- Datum: a turned aluminium seat at the rear of a servo motor, height 0, and the shaft's axis.
- Job: holds a round circuit board so that its angle sensor sits on the axis, over a magnet on the shaft.
- Seat: a pilot 36 mm across and 2.5 high, and three M3 threads on a 60 mm circle at 0, 120 and 240°.
- Board: 50 mm across, 1.6 thick, underside at height 14. On a 41 mm circle it has four 2.4 mm screw holes at 45, 135, 225 and 315°, and three 2 mm holes at 0, 105 and 255° for location. The screws are 2.2 x 6.5 tapping screws.
- A hub 14 mm across turns in the middle, up to height 11.5.
- Room: a well 98 mm across.
- Up to 100 °C, with the motor's vibration.
- 12,000 a year.

Sensor and magnet must share an axis, so centring comes first. A moulded bore can't be held as closely as a turned pilot. I give it 0.25 mm of play, and three small ribs that reach 0.08 mm into the pilot. They crush as the carrier is pushed on, and centre it without play. A moulded bore of this size varies by about ±0.1 mm, or 0.05 mm a side, and the ribs vary with it, so ribs that reach only 0.03 mm could miss the pilot by 0.02 mm. A reach of 0.08 mm leaves 0.03 mm to crush at the widest bore, and 0.13 mm at the narrowest.

The material is PBT-GF30, which stays stiff at 100 °C and moulds in a plain two-plate tool. All draft runs one way.

The base is 2 mm thick, with three ears for the M3 screws. A ring wall about 2 mm thick ties seven posts together. Four of them, 4.8 mm wide, take the tapping screws in holes 7 mm deep. Three thinner ones end in 1.8 mm pins for the board's locating holes. The pins' uneven spacing lets the board seat at only one angle. The wall stops 1 mm below the board, so the board rests on the posts alone. The middle is open for the hub.

The model, in FreeCAD:

```python
"""Encoder carrier."""

import math
import FreeCAD as App
import Part
from FreeCAD import Vector

MOULDED_PLAY = 0.25
CLEAR = {3: 3.4, 4: 4.5, 5: 5.5}
CARRIER_Z = 150
CARRIER_PILOT_D = 36
CARRIER_PCD = 60
CARRIER_BASE_T = 2
CRUSH_RIB_R, CRUSH = 1, 0.08  # the moulded bore varies by 0.05 a side, and the ribs must still reach the pilot
BOARD_Z, BOARD_D, BOARD_T, POST_PCD, POST_HOLE, POST_HOLE_DEPTH = 164, 50, 1.6, 41, 1.75, 7
BOARD_SCREW_ANGLES = (45, 135, 225, 315)
BOARD_PIN_D = 2
BOARD_PIN_ANGLES = (0, 105, 255)


def polar(radius, angle):
    return radius * math.cos(math.radians(angle)), radius * math.sin(math.radians(angle))


def circle_of(pcd, count, start=0):
    return [polar(pcd / 2, start + 360 * k / count) for k in range(count)]


CARRIER_SCREWS = circle_of(CARRIER_PCD, 3)
BOARD_SCREWS = [polar(POST_PCD / 2, a) for a in BOARD_SCREW_ANGLES]
BOARD_PINS = [polar(POST_PCD / 2, a) for a in BOARD_PIN_ANGLES]


def half_section(*points):
    """A closed outline of (radius, z) to revolve."""
    corners = [Vector(r, 0, z) for r, z in points]
    return Part.Face(Part.makePolygon(corners + corners[:1]))


def post_outline(radius, end, z):
    a, b = Vector(0, radius, z), Vector(0, -radius, z)
    c, d = Vector(end, -radius, z), Vector(end, radius, z)
    return Part.Wire([
        Part.Arc(a, Vector(-radius, 0, z), b).toShape(),
        Part.LineSegment(b, c).toShape(),
        Part.LineSegment(c, d).toShape(),
        Part.LineSegment(d, a).toShape(),
    ])


def board_post(width, height):
    """A round post, tied to the carrier's wall on its +x side."""
    draft = (height - CARRIER_BASE_T) * math.tan(math.radians(0.7))
    bottom = post_outline(width / 2, 2.8, CARRIER_BASE_T)
    top = post_outline(width / 2 - draft, 2.8 - draft, height)
    return Part.makeLoft([bottom, top], True, True)


origin, z_axis = Vector(0, 0, 0), Vector(0, 0, 1)
height, rim = BOARD_Z - CARRIER_Z, BOARD_D / 2 - 1

base = Part.makeCylinder(rim + 0.25, CARRIER_BASE_T)
lug = Part.makeBox(15, 9, CARRIER_BASE_T, Vector(CARRIER_PCD / 2 - 3 - 7.5, -4.5, 0))
lug = lug.makeFillet(3, [e for e in lug.Edges if e.BoundBox.ZLength > CARRIER_BASE_T / 2])
base = base.multiFuse([lug.rotated(origin, z_axis, 120 * k) for k in range(3)]).removeSplitter()

wall = half_section(
    (rim - 2, CARRIER_BASE_T), (rim + 0.25, CARRIER_BASE_T), (rim, height - 1), (rim - 1.7, height - 1)
).revolve(origin, z_axis, 360)
carrier = base.fuse(wall).removeSplitter()

posts = []
for angles, width in ((BOARD_SCREW_ANGLES, 4.8), (BOARD_PIN_ANGLES, 3)):
    for angle in angles:
        post = board_post(width, height).translated(Vector(POST_PCD / 2, 0, 0))
        posts.append(post.rotated(origin, z_axis, angle))
carrier = carrier.multiFuse(posts).removeSplitter()

pin_r, pin_h = BOARD_PIN_D / 2 - 0.1, BOARD_T + 0.6
pins = [
    Part.makeCone(pin_r, pin_r - pin_h * math.tan(math.radians(1)), pin_h, Vector(x, y, height))
    for x, y in BOARD_PINS
]
carrier = carrier.multiFuse(pins).removeSplitter()

bore = Part.makeCylinder((CARRIER_PILOT_D + MOULDED_PLAY) / 2, CARRIER_BASE_T)
# Three crush ribs, to centre it on the pilot
for x, y in circle_of(2 * (CARRIER_PILOT_D / 2 - CRUSH + CRUSH_RIB_R), 3):
    bore = bore.cut(Part.makeCylinder(CRUSH_RIB_R, CARRIER_BASE_T, Vector(x, y, 0)))
carrier = carrier.cut(bore)
for x, y in CARRIER_SCREWS:
    carrier = carrier.cut(Part.makeCylinder(CLEAR[3] / 2, CARRIER_BASE_T, Vector(x, y, 0)))

hole_r = POST_HOLE / 2 + 0.04
hole_end_r = hole_r - POST_HOLE_DEPTH * math.tan(math.radians(0.6))
for x, y in BOARD_SCREWS:
    carrier = carrier.cut(
        Part.makeCone(hole_end_r, hole_r, POST_HOLE_DEPTH, Vector(x, y, height - POST_HOLE_DEPTH))
    )

result = carrier.removeSplitter()
Part.show(result)
```
